This shaft takes the torque of a servo gear unit's last wheel out to a rack pinion. Stations run backward from the shoulder of its shaft end.

- In front of 0: shaft end 25 k6 x 50, key 8 x 7 x 40, M10 centre thread.
- 1 to 8: lip seal for 30 mm.
- 17 to 33: ball bearing, bore 30 mm.
- 33 to 54.5: loose spacer, bore 30.1 mm.
- 54.5 to 74: gear wheel, bore 26 mm, fitted at 160 C, key 8 x 7 x 18.
- 74 to 76: thrust washer, bore 17 mm.
- 76 to 88: roller bearing, bore 17 mm, held by a circlip behind it.
- The shaft enters from the front, with ball bearing and spacer already on it, through the wheel and the rear bearing.
- Peak: 130 N m; 2.77 kN across the axis 50.5 mm in front of 0; 6.6 kN at the rear bearing's middle.
- 140 rpm, reversing. 3,000 a year.

Everything behind the seal goes on from the rear, so the diameters fall that way: 30, 26, then 17 mm. A collar of 36 mm, 4 mm long, stops the ball bearing from moving forward.

At peak, the front keyseat sees 115 N m of bending over 1,250 mm³, or 92 MPa; with torsion it reaches about 123 MPa. The step to the 17 mm journal sees 6.6 kN x 8.5 mm over 482 mm³, or 116 MPa. Both are notched and reverse with every turn, so I choose 42CrMo4. Sharp inner corners would invite cracks, so each step has a radius of 0.4 mm at its foot, and the 0.5 mm between the journal's step and the thrust washer leaves room for it. With that radius the 116 MPa rises about 2.5 times, to 290 MPa, which quenched and tempered 42CrMo4 bears. The keyseats' floors have 0.2 mm, which clears the keys' chamfers. Only the circlip's groove stays square, to hold the circlip; it lies behind the last bearing, where nothing bends the shaft.

The wheel's seat is 0.05 mm over its bore. The fit carries the peak torque, because a key with 10 mm of straight length would be overloaded alone.

The shaft is turned from both ends, 141 mm long. The seal's track is hardened against wear and the seats are ground. The seal comes on from the front, where the 0.5 mm chamfer narrows the track's edge only to 29 mm and the lip wants about 27.5 mm, so it goes on over a thin tapered sleeve, which is then drawn off forward. A chamfer down to 27.5 mm at 30 degrees would be 2.2 mm long and run under the seal, which starts at 1. A groove 1.1 mm wide takes the circlip. The M10 thread is 22 mm deep, and the rear end has a centre hole. The thread's mouth has a 60 degree countersink, 13 mm wide, for the front centre in grinding, which would otherwise run on the thread's edge; 19.4 mm of thread remain behind it.

The part in FreeCAD (millimetres):

```python
"""Output shaft. Its z runs backward from its front end, so the brief's 0 lies at z = 50; stations in names that end in _X are 15 more than the brief's."""

import math
import FreeCAD as App
import Part
from FreeCAD import Vector

OUTPUT_PRESS = 0.05
K6 = 0.01  # a bearing's seat over its bore
LEAD = 0.5  # lead-in chamfer
PITCH = {3: 0.5, 4: 0.7, 6: 1, 10: 1.5}
DRILL_POINT = 140
CENTRE_HOLE = 3  # deep
COUNTERSINK_D = 13  # 60 degrees, at the mouth of the centre thread
FOOT_R, KEYSEAT_R = 0.4, 0.2  # at the foot of each step, and round a keyseat's floor
NOSE_BEARING_BORE = 30  # 6206-2Z
INNER_BEARING_BORE, INNER_BEARING_WIDTH = 17, 12  # NJ 203; at 130 N m the two carry up to 8.2 and 6.6 kN, of static ratings of 11.2 and 14.3
CLIP_17_D, CLIP_17_GROOVE, CLIP_17_SLOT = 17, 16.2, 1.1
END_KEY = (8, 7, 40, 4)  # width, height, length, depth in the shaft
WHEEL_KEY = (8, 7, 18, 4)
THRUST_WASHER = (30, 17, 2)  # FTRC 1730; it bridges from the output wheel to the roller bearing's smaller inner ring, and bears the force that presses the wheel on
OUTPUT_WHEEL_X = 69.5
PLATE_THICK = 15
FLANGE_X = PLATE_THICK
SHAFT_END_D, SHAFT_END_L = 25, 50  # shaft end 25 k6 x 50, with an M10 centre thread
SHAFT_X = FLANGE_X - SHAFT_END_L
NOSE_BEARING_X, INNER_BEARING_X = 32, 91
OUTPUT_SEAT_D = 26
OUTPUT_SPACER_D = 38
SHOULDER_X, THRUST_WASHER_X = INNER_BEARING_X + INNER_BEARING_WIDTH, INNER_BEARING_X - THRUST_WASHER[2]


def rounded(points):
    """A polygon in the XZ plane; a third number rounds that corner, which must be square and not the last."""
    corners = [Vector(p[0], 0, p[1]) for p in points]
    edges, start = [], corners[-1]
    for i, (point, corner) in enumerate(zip(points, corners)):
        if len(point) > 2:
            radius = point[2]
            back = (corners[i - 1] - corner).normalize()
            on = (corners[i + 1] - corner).normalize()
            first, last = corner + back * radius, corner + on * radius
            middle = corner + (back + on) * (radius * (1 - math.sqrt(0.5)))
            edges += [Part.LineSegment(start, first).toShape(), Part.Arc(first, middle, last).toShape()]
            start = last
        else:
            edges.append(Part.LineSegment(start, corner).toShape())
            start = corner
    return Part.Face(Part.Wire(edges))


def rise(length, angle):
    return length * math.tan(math.radians(angle))


def turned(outline):
    """A closed outline of (radius, z), revolved."""
    body = rounded(outline).revolve(Vector(0, 0, 0), Vector(0, 0, 1), 360)
    if body.Volume < 0:
        body.reverse()
    return body


def stepped(start, steps):
    """(radius, z) along a shaft of steps (diameter, end station), with a lead-in on each edge that stands out and a radius at each step's foot."""
    points, z = [], 0
    sizes = [None, *(d for d, _ in steps), None]
    for before, (d, end), after in zip(sizes, steps, sizes[2:]):
        first, last = (other is None or d > other for other in (before, after))
        points += [(d / 2 - LEAD, z), (d / 2, z + LEAD)] if first else [(d / 2, z, FOOT_R)]
        z = end - start
        points += [(d / 2, z - LEAD), (d / 2 - LEAD, z)] if last else [(d / 2, z, FOOT_R)]
    return points


def drill_depth(d, depth):
    return depth + 2 * PITCH[d]


def tapped(d, depth):
    """A blind tapped hole, up from z = 0, with the drill's run-out and point."""
    core, floor = (d - PITCH[d]) / 2, drill_depth(d, depth)
    return turned([(0, 0), (d / 2, 0), (d / 2, depth), (core, depth), (core, floor), (0, floor + rise(core, 90 - DRILL_POINT / 2))])


def groove(d, outer, z, width):
    base = Vector(0, 0, z)
    return Part.makeCylinder(outer / 2, width, base).cut(Part.makeCylinder(d / 2, width, base))


def keyseat(key, shaft_d, z):
    """The closed keyway in a shaft, on its +X side."""
    width, height, length, shaft_depth = key
    x, y, straight = shaft_d / 2 - shaft_depth, width / 2, (length - width) / 2
    a, b = Vector(x, y, z - straight), Vector(x, y, z + straight)
    c, d = Vector(x, -y, z + straight), Vector(x, -y, z - straight)
    outline = Part.Wire([
        Part.LineSegment(a, b).toShape(),
        Part.Arc(b, Vector(x, 0, z + length / 2), c).toShape(),
        Part.LineSegment(c, d).toShape(),
        Part.Arc(d, Vector(x, 0, z - length / 2), a).toShape(),
    ])
    seat = Part.Face(outline).extrude(Vector(height, 0, 0))
    return seat.makeFillet(KEYSEAT_R, [e for e in seat.Edges if e.CenterOfMass.x < x + 0.01])


OUTPUT_STEPS = [(SHAFT_END_D + K6, FLANGE_X), (NOSE_BEARING_BORE, NOSE_BEARING_X - 4), (OUTPUT_SPACER_D - 2, NOSE_BEARING_X), (NOSE_BEARING_BORE + K6, OUTPUT_WHEEL_X - 1),
                (OUTPUT_SEAT_D + OUTPUT_PRESS, THRUST_WASHER_X - 0.5), (INNER_BEARING_BORE + K6, SHOULDER_X + 3)]
END_KEY_X, OUTPUT_KEY_X, END_THREAD = FLANGE_X - SHAFT_END_L / 2, OUTPUT_WHEEL_X + WHEEL_KEY[2] / 2 + 0.2, 22

outside = stepped(SHAFT_X, OUTPUT_STEPS)
back_end = outside[-1][1]
# a 60 degree centre hole in the back end
shaft = turned([*outside, (rise(CENTRE_HOLE, 30), back_end), (0, back_end - CENTRE_HOLE), (0, 0)])
shaft = shaft.cut(keyseat(END_KEY, SHAFT_END_D, END_KEY_X - SHAFT_X))
shaft = shaft.cut(keyseat(WHEEL_KEY, OUTPUT_SEAT_D, OUTPUT_KEY_X - SHAFT_X))
shaft = shaft.cut(groove(CLIP_17_GROOVE, CLIP_17_D + 1, SHOULDER_X - SHAFT_X, CLIP_17_SLOT))
shaft = shaft.cut(tapped(10, END_THREAD))
shaft = shaft.cut(turned([(0, 0), (COUNTERSINK_D / 2, 0), (0, rise(COUNTERSINK_D / 2, 60))]))  # the front centre runs here in grinding

result = shaft
Part.show(result)
```
